- Closes the rear of the hollow column that carries a painting robot.
- Side plates: 12 mm thick, 276 mm between their inner faces. The column is 310 mm deep from its 6 mm front skin to the sides' rear edges.
- Above: the underside of the column's top plate, 640 mm over the floor plate on which the column stands.
- Load: the robot twists the column about its upright axis with up to 2.9 kN m (estimated) when it runs into its end stop.
- Solvent paint mist outside; the column is painted.
- 60 a year.

Without a back the column is an open channel, which twists easily. Closed, it carries the twist as shear round the box. 2,900 N m / (2 × 0.303 m × 0.288 m) is 17 N per mm of edge.

The piece is a plain rectangle of 276 by 640 mm that fills the opening, laser-cut from S235 so that it welds to its neighbours. At 8 mm the shear is about 2 MPa, so strength doesn't set the thickness. 8 mm gives the long welds enough body to keep the plate flat, and is still lighter than the 12 mm sides. It has no holes, because nothing is fastened to it.

CAD program (CadQuery, mm):

```python
"""Pedestal back, drawn lying down: y runs up the column from the floor plate, and z points to the rear."""

import cadquery as cq

axes_foot = 670
floor_t = 15
pedestal_w, pedestal_t, pedestal_back_t, pedestal_top_t = 300, 12, 8, 15

pedestal_deck = axes_foot - pedestal_top_t

# Closes the column at the rear
h = pedestal_deck - floor_t

result = cq.Workplane("XY").box(
    pedestal_w - 2 * pedestal_t, h, pedestal_back_t, centered=(True, False, False)
)
```
